Last gear of a toy's limb drive, and one half of its slip clutch. Datum: the face of the clutch disc it sits against.

- It turns at 11 rpm, driven at 5.4:1 by a 10-tooth pinion: module 0.5, 20 degrees, profile shifted out by 0.25 module, centres 16.0 mm apart. The pinion's teeth run from 0.6 mm behind the datum to 4.6 mm in front.
- It is free to turn and slide on a 5.5 mm shaft.
- The disc is 10 mm across. Six radial dogs stand on it, 0.8 mm high, 2.1 mm wide at the foot and 1.1 mm at the top. They end 4.8 mm from the axis.
- A coil spring, 7.6 mm outside, presses the wheel onto the dogs with about 26 N. Its free length is 10.6 mm, its rate about 7.2 N/mm, and its far end is 9.2 mm in front of the datum.
- Normal torque is 0.12 N m. It slips at 0.29 N m, and must survive repeated slipping.
- Greased; 200,000 needed yearly.

The ratio and the centres give 54 teeth. Slip torque sets their width: 0.29 N m at a radius of 13.5 mm is 21.5 N. A slipping wheel rides 0.8 mm forward, partly off the pinion, so only 3.8 mm of its 4.4 mm face carries. The teeth are shifted in and thinned for backlash, to 0.96 mm at the root, so their form factor is only about 0.3. That makes 38 MPa, which acetal carries in a slip, as it yields at about 65. Normal torque, over the full face, makes 13.5 MPa. Acetal also slides on the greased dogs, but wear and tooth fatigue from repeated slipping are to be tested.

For 26 N the spring has to be squeezed by 3.6 mm, to a length of 7.0. That puts its seat 2.2 mm in front of the datum, so the web is 2.2 mm thick and the front of the wheel is a cup inside the toothed rim. The rim is about 1.45 mm thick under the teeth.

Six notches in the back copy the dogs' ramps with 0.03 mm of clearance, and leave about 1.4 mm of web. The bore is 5.65 mm, loose enough for the wheel to ride up the 0.8 mm dogs when it slips.

CAD program (build123d, mm):

```python
"""Crank wheel."""

import functools
from math import acos, atan2, cos, degrees, pi, radians, sin, tan
from build123d import *

MODULE, SHIFT, BACKLASH, PRESSURE = 0.5, 0.25, 0.14, 20
PINION = 10
CRANK_WHEEL = 54
CRANK_REAR = 5
CRANK_FACE = 4.4
CLUTCH_SHAFT = 5.5
CLUTCH_R = 5
DOGS = 6
DOG_H = 0.8
SPRING_FROM = 2.8
DOG_FOOT, DOG_TOP = 2.1, 1.1


def polar(r, angle):
    return r * cos(radians(angle)), r * sin(radians(angle))


def bends(corners, closed=True):
    """Each corner with the directions into and out of it, and the angle between them."""
    points = [Vector(x, z) for x, z, _ in corners]
    ways = [(b - a).normalized() for a, b in zip(points, points[1:] + points[:1])]
    if not closed:
        ways = ways[:-1] + [ways[-2]]
    for p, a, b, corner in zip(points, [ways[-1] if closed else ways[0]] + ways, ways, corners):
        yield p, a, b, atan2(a.cross(b).Z, a.dot(b)), corner[2]


def spans(corners):
    """The lines and arcs round an outline, as control points with weights."""
    knees = list(bends(corners))
    runs = [r * tan(abs(turn) / 2) for *_, turn, r in knees]
    fits = [min(1, ((knees[k - 1][0] - knees[k][0]).length - 0.2) / max(runs[k - 1] + runs[k], 0.01)) for k in range(len(knees))]
    runs = [run * min(fits[k], fits[(k + 1) % len(knees)]) for k, run in enumerate(runs)]
    out = []
    for k, (p, a, b, turn, _) in enumerate(knees):
        out.append([(knees[k - 1][0] + a * runs[k - 1], 1), (p - a * runs[k], 1)])
        if runs[k]:
            out.append([(p - a * runs[k], 1), (p, cos(turn / 2)), (p + b * runs[k], 1)])
    return out


def face(corners):
    edges = [Edge.make_line(s[0][0], s[1][0]) if len(s) == 2 else Edge.make_tangent_arc(s[0][0], s[1][0] - s[0][0], s[2][0]) for s in spans(corners)]
    flat = Face(Wire(edges))
    return flat if flat.normal_at().Z > 0 else -flat


def rod(start, way, d, length, taper=0):
    plane = Plane(start, z_dir=way)
    return Solid.make_cone(d / 2, d / 2 - length * tan(radians(taper)), length, plane) if taper else Solid.make_cylinder(d / 2, length, plane)


def upright(x, d, z0, z1):
    return rod((x, 0, z0), (0, 0, 1), d, z1 - z0)


@functools.cache
def gear_face(teeth):
    """Involute teeth, one of them on the x axis. Pinions are shifted out and wheels in."""
    shift = SHIFT if teeth == PINION else -SHIFT
    pitch = MODULE * teeth / 2
    base, root, tip = pitch * cos(radians(PRESSURE)), pitch + MODULE * (shift - 1.25), pitch + MODULE * (shift + (0.85 if teeth == PINION else 1))
    involute = lambda r: degrees(tan(acos(min(base / r, 1))) - acos(min(base / r, 1)))
    half = lambda r: degrees((MODULE * (pi / 2 + 2 * shift * tan(radians(PRESSURE))) - BACKLASH / 2) / (2 * pitch)) + involute(pitch) - involute(r)
    foot, edges = max(base, root), []
    flank = (foot, 0.55 * foot + 0.45 * tip, tip)
    for k in range(teeth):
        at = lambda r, way, n=k: polar(r, n * 360 / teeth + way * half(r))
        edges += [Edge.make_three_point_arc(*(at(r, way) for r in flank)) for way in (-1, 1)]
        edges += [Edge.make_line(at(tip, -1), at(tip, 1)), Edge.make_line(at(root, 1), at(root, -1, k + 1))]
        if foot > root:
            edges += [Edge.make_line(at(root, way), at(foot, way)) for way in (-1, 1)]
    flat = Face(Wire(edges))
    return flat if flat.normal_at().Z > 0 else -flat


def toothed(teeth, z0, z1, taper=0):
    flat, way = Pos(0, 0, z0) * gear_face(teeth), (0, 0, z1 - z0)
    return Solid.extrude_taper(flat, way, taper) if taper else Solid.extrude(flat, way)


def dogs(grow=0):
    """Ramped teeth of the slip clutch, standing on z = 0."""
    foot, top = DOG_FOOT / 2 + grow, DOG_TOP / 2 + grow
    ramp = face([(-foot, 0, 0), (foot, 0, 0), (top, DOG_H + grow, 0), (-top, DOG_H + grow, 0)])
    dog = Solid.extrude(Plane.YZ.offset(CLUTCH_SHAFT / 2 - 0.4) * ramp, (CLUTCH_R - CLUTCH_SHAFT / 2 + 0.2 + 4 * grow, 0, 0))
    return [dog.rotate(Axis.Z, k * 360 / DOGS) for k in range(DOGS)]


web, rim = CRANK_REAR - SPRING_FROM, MODULE * CRANK_WHEEL / 2 - 2.2
with BuildPart() as wheel:
    add(toothed(CRANK_WHEEL, 0, CRANK_FACE))
    add([upright(0, 2 * rim, web, CRANK_FACE), upright(0, CLUTCH_SHAFT + 0.15, 0, web), *dogs(0.03)], mode=Mode.SUBTRACT)

result = wheel.part
```
